A gripper unit is to hang from a robot arm by a plate that stays on the arm when the unit comes off.

Datum: the unit's flat top face and its axis.

- Arm side, ISO 9409-1-50-4-M6: four M6 threads on a 50 mm circle at 45° and every 90°, a hole for a 6 mm pin at radius 25 on the x axis, a 31.5 mm centring bore, a face 63 across.
- Unit side: 100 across, with two lobes to radius 53.5 within y ±39.7. Four M5 screws come up through it at radius 47, at 45° and every 90°, and stand 7 mm proud. Two 4 mm dowels stand 4 mm proud at radius 46, at 90° and −75°.
- The arm screws go in from the unit's side and must not touch the unit.
- Load: about 6 N·m from unit and workpiece with the arm held level.
- Keep it light. 400 a year.

Position on the arm depends on spigot, face and pin together, so spigot, face and pin hole are machined in one set-up on a plate of 6061.

The plate is 8 mm thick, which gives the unit's M5 screws their 7 mm of thread. Its outline follows the unit's lobes. On a plain 100 mm disc only 0.5 mm would remain outside those threads.

In the middle it rises to 11 mm for the arm's face. The M6 heads sit in counterbores 6.5 deep and end 0.5 inside the lower face. That leaves 4.5 mm under each head, so a 12 mm screw reaches 7.5 mm into the arm. The load adds only some 85 N to a screw, 6 N·m over two screws 35 mm from the other pair.

Mass comes out from below: a recess 80 across and 4.5 deep, and a 24 mm core. The spigot is 31.475, for an easy fit. The dowel holes are blind, 5 deep.

The model, in CadQuery:

```python
"""Flange plate."""

from math import cos, hypot, radians, sin, sqrt
import cadquery as cq

CLEARANCE = {2: 2.2, 2.5: 2.8, 3: 3.4, 4: 4.5, 5: 5.5, 6: 6.6}
DOWEL_SLIP_D = 4.03
EDGE, MOUTH, LEAD_IN = 0.4, 0.3, 0.5  # broken edges; lead-in of the pin and dowel holes; of the spigot
RUN = 0.05  # clearance; half of it is taken off the spigot's diameter
DOWEL_PRESSED = 6
ADAPTER_D = 100
LOBE_R, LOBE_W, LOBE_ROUND, LOBE_BLEND = 53.5, 79.4, 6, 4.5
FLANGE_SCREW_R = 47
FLANGE_SCREW_ANGLES = (45, 135, 225, 315)
FLANGE_DOWEL_R, FLANGE_DOWEL_ANGLES = 46, (90, -75)  # uneven, so the unit fits its flange plate one way only
SHORT_DOWEL_L = 10
FLANGE_T = 8
FLANGE_ROUND = 5
ARM_FACE_D, ARM_FACE_Z, ARM_SPIGOT_D, ARM_SPIGOT_H = 63, 11, 31.5, 3  # ISO 9409-1-50-4-M6
ARM_PCD = 50
ARM_ANGLES = (45, 135, 225, 315)
ARM_PRESS_D = 5.98
ARM_SINK_D = 11
ARM_SINK_Z = 6.5
RELIEF_D = 80
RELIEF_H = 4.5
CORE_D = 24
CORE_H = 11
FAR = 120  # longer than any piece


def polar(r, angle):
    return r * cos(radians(angle)), r * sin(radians(angle))


FLANGE_SCREWS = [polar(FLANGE_SCREW_R, a) for a in FLANGE_SCREW_ANGLES]
FLANGE_DOWELS = [polar(FLANGE_DOWEL_R, a) for a in FLANGE_DOWEL_ANGLES]
ARM_SCREWS = [polar(ARM_PCD / 2, a) for a in ARM_ANGLES]


def cylinder(d, h):
    return cq.Workplane("XY").circle(d / 2).extrude(h)


def reamed(d, deep):
    """A fitting hole with its lead-in, which runs down from z = 0."""
    return (
        cq.Workplane("XZ")
        .polyline([(0, 0), (d / 2 + MOUTH, 0), (d / 2, -MOUTH), (d / 2, -deep), (0, -deep)])
        .close()
        .revolve(360, (0, 0), (0, 1))
    )


def adapter_blank():
    r, y = ADAPTER_D / 2, LOBE_W / 2
    lobe_x, neck_x = sqrt(LOBE_R**2 - y**2), sqrt(r**2 - y**2)
    corners = lambda radius: lambda e: abs(hypot(e.Center().x, e.Center().y) - radius) < 0.01
    return (
        cq.Workplane("XY")
        .moveTo(lobe_x, -y)
        .threePointArc((LOBE_R, 0), (lobe_x, y))
        .lineTo(neck_x, y)
        .threePointArc((0, r), (-neck_x, y))
        .lineTo(-lobe_x, y)
        .threePointArc((-LOBE_R, 0), (-lobe_x, -y))
        .lineTo(-neck_x, -y)
        .threePointArc((0, -r), (neck_x, -y))
        .close()
        .extrude(FLANGE_T)
        .edges("|Z").filter(corners(LOBE_R)).fillet(LOBE_ROUND)
        .edges("|Z").filter(corners(r)).fillet(LOBE_BLEND)
    )


plate = (
    adapter_blank()
    .faces(">Z").edges().fillet(FLANGE_ROUND)
    .faces("<Z").edges().chamfer(EDGE / 2)
    .union(cylinder(ARM_FACE_D, ARM_FACE_Z))
    .union(cylinder(ARM_SPIGOT_D - RUN / 2, ARM_FACE_Z + ARM_SPIGOT_H))
    .faces(">Z").edges().chamfer(LEAD_IN)
    .cut(cylinder(RELIEF_D, RELIEF_H))
    .cut(cylinder(CORE_D, CORE_H))
)

plate = plate.cut(cq.Workplane("XY").pushPoints(ARM_SCREWS).circle(ARM_SINK_D / 2).extrude(ARM_SINK_Z))
plate = plate.cut(cq.Workplane("XY").pushPoints(ARM_SCREWS).circle(CLEARANCE[6] / 2).extrude(FAR))
plate = plate.cut(reamed(ARM_PRESS_D, ARM_FACE_Z).translate((ARM_PCD / 2, 0, ARM_FACE_Z)))
plate = plate.cut(cq.Workplane("XY").pushPoints(FLANGE_SCREWS).circle(5 / 2).extrude(FAR))  # M5

dowel_hole = reamed(DOWEL_SLIP_D, SHORT_DOWEL_L - DOWEL_PRESSED + 1).rotate((0, 0, 0), (1, 0, 0), 180)
for x, y in FLANGE_DOWELS:
    plate = plate.cut(dowel_hole.translate((x, y, 0)))

result = plate
```
